Sizes in mm, ahead (toward the pump) of the joint with the motor frame.
- Job: close the motor, hold its locating bearing and carry the overhung pump head, about 16.5 kg (estimate).
- Frame: Ø166 H7 bore, 6 deep; three M8 threads on Ø196, one on top.
- Bearing: 6306, Ø72 × 19, front face at 54. A cap with three M6 threads on Ø88, one on top, clamps it from behind. Its screws come from the front, each with a copper sealing washer, 1 thick, under the head. A circlip on the shaft stands 1.5 ahead of the bearing, within radius 20.
- Lip seal: 28 × 47 × 7, at the front end.
- Pump casing: bears at 69; Ø124 H7 recess, 6 deep; four M8 screws on Ø100, 45° off the top.
- Winding: reaches 16 into this part, within radius 77.
- Alignment: the rotor runs 0.4 from the stator.
- Bearing load: 750 N at the impeller, 105 ahead of a 267 span, gives 750 × 372 / 267 = 1,040 N; 770 N toward the pump.
- Water may drip at the front.
- 3,000 a year.

One casting joins motor and pump, so its seats must agree. It is sand-cast grey iron. Bearing seat and frame spigot are turned in one chucking and agree within 0.03 mm, because the rotor has only 0.4 mm of air round it. The nose is then turned from that spigot.

- **Bell:** walls of about 6 mm lead from the frame to the nose and leave room for the winding.
- **Hub:** Ø102 mm, thick enough to pass the cap's screws beside the bearing. The seat is 18.5 mm deep for a 19 mm bearing, so the cap clamps the bearing and not the hub.
- **Nose:** the cap screws' heads are sunk 9 mm, so the casing can bear flat. Their holes run through into the motor, and the sealing washers under the heads keep water out.
- **Casing threads:** their drilled holes go about 20 mm deep, but the end wall is 14.5 mm thick. A rib behind each hole keeps it closed, so no water gets through.
- **Lugs:** 22 mm long, with turned seats for the frame bolts.

The part in build123d (millimetres):

```python
"""Front shield. x runs along the shaft, 0 at the joint with the motor frame and negative toward the pump; z is up."""

import math
from build123d import *

SPIGOT_PLAY = 0.04
CAST_FILLET, LEAD_IN = 3, 0.5
EDGE_BREAK = 0.5
PITCH = {4: 0.7, 5: 0.8, 6: 1.0, 8: 1.25, 10: 1.5}
CLEAR = {4: 4.5, 5: 5.5, 6: 6.6, 8: 9, 10: 11}
COUNTERBORE = 11
DRILL_POINT = math.tan(math.radians(20)) / 2                      # of a 140 degree drill, in diameters
FRONT_BEARING = (30, 72, 19, 12.3, 8)                             # 6306-2Z: bore, outside, width, size and number of the balls
LIP_SEAL = (28, 47, 7)                                            # DIN 3760
COLLAR_R = 93
REGISTER_D, REGISTER_L = 166, 5                                   # diameter of the frame's H7 bore, and length of the spigot in it
BOLT_ANGLES, BOLT_R = (0, 120, 240), 98
RIB_R = 106.5
RIB_TIP = 18
BELL_RIM, BELL_L, WAIST_R, NOSE_R, NOSE_L = 10, 29, 78, 75.5, 61.5
SPIGOT_D, SHIELD_L, NOSE_CHAMFER = 124, 69, 1.5
FRONT_LUG_L, FRONT_LUG_ROOT, FRONT_LUG_DRAFT = 22, 32, 1.5
LUG_SEAT_R, LUG_SEAT_DEEP = 89.5, 1.5                             # turned seats of the shield bolts
SHIELD_WALL, FRONT_HUB_R, FRONT_SEAT = 6, 51, 54
CAP_GAP = 0.5
CAP_SCREW_R = 44
CAP_SCREW_SINK = 9
GREASE_ROOM_R = 32
GREASE_ROOM_L = 3
FRONT_HUB_END = FRONT_BEARING[2] - CAP_GAP - FRONT_SEAT
FRONT_BORE = 34
CASING_SCREW_ANGLES, CASING_SCREW_R, CASING_TAP_L = (45, 135, 225, 315), 50, 16
FORE = (-1, 0, 0)
AFT = (1, 0, 0)
UP = (0, 0, 1)


def polar(angle, r, side=0):
    """y and z of a place r from the axis, and side across that radius."""
    a = math.radians(angle)
    return -r * math.sin(a) + side * math.cos(a), r * math.cos(a) + side * math.sin(a)


def across(x):
    """The plane square to the shaft at x."""
    return Plane.YZ.offset(x)


def outline(points, plane=Plane.XY):
    """A face through corners (u, v) or (u, v, radius)."""
    if sum(a[0] * b[1] - a[1] * b[0] for a, b in zip(points, [*points[1:], points[0]])) < 0:
        points = points[::-1]
    with BuildSketch(plane) as face:
        Polygon(*[p[:2] for p in points], align=None)
        for p in points:
            if len(p) > 2:
                fillet(face.vertices().sort_by_distance((*p[:2], 0))[0], p[2])
    return face.sketch


def turn_x(points, at=(0, 0), mode=Mode.ADD):
    """Revolves corners (x, r) about the line along x through y, z."""
    revolve(outline(points, Plane((0, *at), x_dir=AFT, z_dir=UP)), Axis((0, *at), AFT), mode=mode)


def bore(at, along, d, depth, point=False):
    """A hole from a face, flat-bottomed or ending in the drill's point."""
    mouth = Plane(at, z_dir=along)
    section = outline([(0, 0), (d / 2, 0), (d / 2, depth), (0, depth + DRILL_POINT * d * point)], Plane(at, x_dir=mouth.x_dir, z_dir=-mouth.y_dir))
    revolve(section, Axis(at, along), mode=Mode.SUBTRACT)


def tap_drill(d):
    return round(d - PITCH[d], 1)


def tap(at, along, d, depth):
    """A blind metric thread, drilled three pitches deeper."""
    bore(at, along, d, depth)
    bore(at, along, tap_drill(d), depth + 3 * PITCH[d], point=True)


def spigot(d, end, shoulder, play=SPIGOT_PLAY):
    """Corners (x, r) of a centring spigot, from its chamfered end to its shoulder."""
    r, way = (d - play) / 2, math.copysign(1, shoulder - end)
    return [(end, r - LEAD_IN), (end + way * LEAD_IN, r), (shoulder, r)]


def seat(d, mouth, floor, lead=LEAD_IN):
    """Corners (x, r) of a bored seat, from its chamfered mouth to its floor."""
    return [(mouth, d / 2 + LEAD_IN), (mouth + math.copysign(lead, floor - mouth), d / 2), (floor, d / 2)]


def to_axis(profile):
    return [(profile[0][0], 0), *profile, (profile[-1][0], 0)]


def rims(part, axis, *places):
    """The outer edges of the faces that lie square to an axis at these places."""
    faces = part.faces().filter_by(axis)
    return ShapeList(edge for at in places for face in faces.filter_by_position(axis, at - 0.01, at + 0.01) for edge in face.outer_wire().edges())


def beyond(r):
    """Picks edges whose middles lie further than r from the shaft's axis."""
    return lambda edge: math.hypot((edge @ 0.5).Y, (edge @ 0.5).Z) > r


def lug(plane, angle, root_r, root, tip_r, tip, place=polar, radius=2.5):
    """The tapered section of a bolt lug."""
    return outline([place(angle, root_r, -root / 2), place(angle, root_r, root / 2),
                    (*place(angle, tip_r, tip / 2), radius), (*place(angle, tip_r, -tip / 2), radius)], plane)


FRONT_BEARING_SEAT = [*seat(FRONT_BEARING[1], FRONT_HUB_END, -FRONT_SEAT), (-FRONT_SEAT, GREASE_ROOM_R), (-FRONT_SEAT - GREASE_ROOM_L, GREASE_ROOM_R),
                      (-FRONT_SEAT - GREASE_ROOM_L, FRONT_BORE / 2), (LIP_SEAL[2] - SHIELD_L, FRONT_BORE / 2)]
FRONT_LIP_SEAT = seat(LIP_SEAL[1], -SHIELD_L, LIP_SEAL[2] - SHIELD_L, 1)
SHIELD_HOLLOW_R = REGISTER_D / 2 - 4
NOSE_EDGE = [(-NOSE_L, NOSE_R - NOSE_CHAMFER), (NOSE_CHAMFER - NOSE_L, NOSE_R)]


def front_lug(angle):
    """A lug's section on the joint face."""
    return lug(across(0), angle, WAIST_R - 2, FRONT_LUG_ROOT, RIB_R + 0.5, RIB_TIP, radius=3)


def front_shield_body():
    """The bell with its lugs, hub and ribs, before it is bored and drilled."""
    floor = SHIELD_WALL + 1 - NOSE_L
    with BuildPart() as hollow:
        # Round the bearing hub, and between the ribs that take the casing screws
        turn_x(to_axis([(REGISTER_L, SHIELD_HOLLOW_R), (-BELL_RIM - 7, SHIELD_HOLLOW_R - 0.8, 6), (-BELL_L + 2, WAIST_R - SHIELD_WALL, 6),
                        (floor, NOSE_R - SHIELD_WALL, 4), (floor, FRONT_HUB_R + 0.7, 4), (FRONT_HUB_END, FRONT_HUB_R)]))
        for angle in CASING_SCREW_ANGLES:
            radial_plane = Plane((0, *polar(angle, FRONT_HUB_R - 5)), x_dir=AFT, z_dir=(0, *polar(angle, 1)))
            extrude(outline([(floor - 1, -10), (floor + 14, -9, 5), (floor + 14, 9, 5), (floor - 1, 10)], radial_plane), NOSE_R, mode=Mode.SUBTRACT)
            fillet(hollow.edges(Select.NEW), CAST_FILLET)
    with BuildPart() as shield:
        turn_x(to_axis([*spigot(REGISTER_D, REGISTER_L, 0), (0, COLLAR_R), (-BELL_RIM, COLLAR_R - 0.3, 5), (-BELL_L, WAIST_R, 8), *NOSE_EDGE[::-1],
                        *spigot(SPIGOT_D, -SHIELD_L, -NOSE_L)[::-1]]))
        for angle in BOLT_ANGLES:
            extrude(front_lug(angle), -FRONT_LUG_L - LUG_SEAT_DEEP, taper=FRONT_LUG_DRAFT)
            fillet(shield.edges(Select.NEW), CAST_FILLET)
        add(hollow.part, mode=Mode.SUBTRACT)
    return shield.part


def lug_seats(x, way):
    """Turns the seats of the shield bolts' heads at x."""
    turn_x([(x, LUG_SEAT_R), (x, 2 * BOLT_R), (x + 3 * way, 2 * BOLT_R), (x + 3 * way, LUG_SEAT_R)], mode=Mode.SUBTRACT)


with BuildPart() as shield:
    add(front_shield_body())
    turn_x(to_axis(FRONT_BEARING_SEAT + FRONT_LIP_SEAT[::-1]), mode=Mode.SUBTRACT)
    lug_seats(-FRONT_LUG_L, -1)
    chamfer(rims(shield, Axis.X, 0, -FRONT_LUG_L).filter_by(beyond(LUG_SEAT_R + 1)), EDGE_BREAK)
    for angle in BOLT_ANGLES:
        bore((0, *polar(angle, BOLT_R)), FORE, CLEAR[8], FRONT_LUG_L)
        bore((-SHIELD_L, *polar(angle, CAP_SCREW_R)), AFT, CLEAR[6], SHIELD_L + FRONT_HUB_END)
        bore((-SHIELD_L, *polar(angle, CAP_SCREW_R)), AFT, COUNTERBORE, CAP_SCREW_SINK)
    for angle in CASING_SCREW_ANGLES:
        tap((-SHIELD_L, *polar(angle, CASING_SCREW_R)), AFT, 8, CASING_TAP_L)

result = shield.part
```
